A steering fin on an underwater vehicle turns ±30° on a shaft that passes through the hull. Distances count outward from the hull's axis.

The shaft runs in two plastic bushes of about 14.1 mm bore, whose flanges end at 72 and 100.5. Between them are two 13.2 x 2.65 mm O-rings in 18.4 mm grooves. A gear with a 12 mm bore sits from 50 to 71, held by a 5 mm cross pin at 56, with a 0.5 mm thrust washer on its outer face. The fin has a flat foot at 103 and a 13 mm socket 44 deep, with 4 mm cross pins at 115 and 135. These run through the fin's thickness, at right angles to the gear's pin.

The shaft is put in from outside. It carries 14 N m at peak, 2.01 MPa of sea water on its end, and a careless 200 N sideways on the fin's tip at 218. Forty a year.

The shaft turns in sea water against rubber, so it is of 316 stainless, turned from each end with its 13.97 mm journal ground.

The hand on the fin decides the strength. It brings 200 N × 115 mm = 23 N m into the socket. At the first pin hole about 17 N m are left, on a drilled section of 102 mm³: 170 MPa, against 205 at yield.

The inner end is only 11.97 mm thick. The O-rings close to about 13.1 mm, so this end and its cross hole go through without touching them, and a short cone then opens the rings onto the journal.

The sea pushes inward with 2.01 × 154 = 310 N. A 20 mm collar, from 100.5 to 103, passes this to the outer bush's flange. Its other face is the fin's seat. Beyond it a 12.97 mm tang fills 42 mm of the socket, so the fit takes the bending and the pins only hold and turn the fin.

CAD program (CadQuery, mm):

```python
"""Fin shaft."""

import cadquery as cq

FIN_SEAT = 103
FIN_SOCKET_D = 13
FIN_SOCKET = 42
FIN_PINS = (115, 135)
FIN_PIN = (4, 16)
GLAND_TOP = 99
BUSH_FLANGE = (21, 1.5)
FIN_SHAFT_D = 14
FIN_SHAFT_END = 49
FIN_COLLAR_D = 20
SECTOR_BORE, FIN_RAMP = 12, (71.5, 74)  # the slim end, with its cross hole, passes the O-rings untouched
SECTOR_PIN = (5, 24)
SECTOR_PIN_AT = 56


def half(*points):
    """A half section of (radius, height) corners, to revolve about Z."""
    return cq.Workplane("XZ").polyline(points).close()


FIN_COLLAR, FIN_JOURNAL, SECTOR_SEAT = GLAND_TOP + BUSH_FLANGE[1], FIN_SHAFT_D - 0.03, SECTOR_BORE - 0.03

seat, r, tang, top = SECTOR_SEAT / 2, FIN_JOURNAL / 2, (FIN_SOCKET_D - 0.03) / 2, FIN_SEAT + FIN_SOCKET
shaft = half((0, FIN_SHAFT_END), (seat - 0.5, FIN_SHAFT_END), (seat, FIN_SHAFT_END + 1), (seat, FIN_RAMP[0]), (r, FIN_RAMP[1]), (r, FIN_COLLAR),
             (FIN_COLLAR_D / 2, FIN_COLLAR), (FIN_COLLAR_D / 2, FIN_SEAT), (tang, FIN_SEAT), (tang, top - 0.8), (tang - 0.8, top), (0, top)
             ).revolve(360, (0, 0, 0), (0, 1, 0))
fin_pins = cq.Workplane("XZ").pushPoints([(0, z) for z in FIN_PINS]).circle(FIN_PIN[0] / 2).extrude(r, both=True)
sector_pin = cq.Workplane("YZ").center(0, SECTOR_PIN_AT).circle(SECTOR_PIN[0] / 2).extrude(r, both=True)

result = shaft.cut(fin_pins).cut(sector_pin)
```
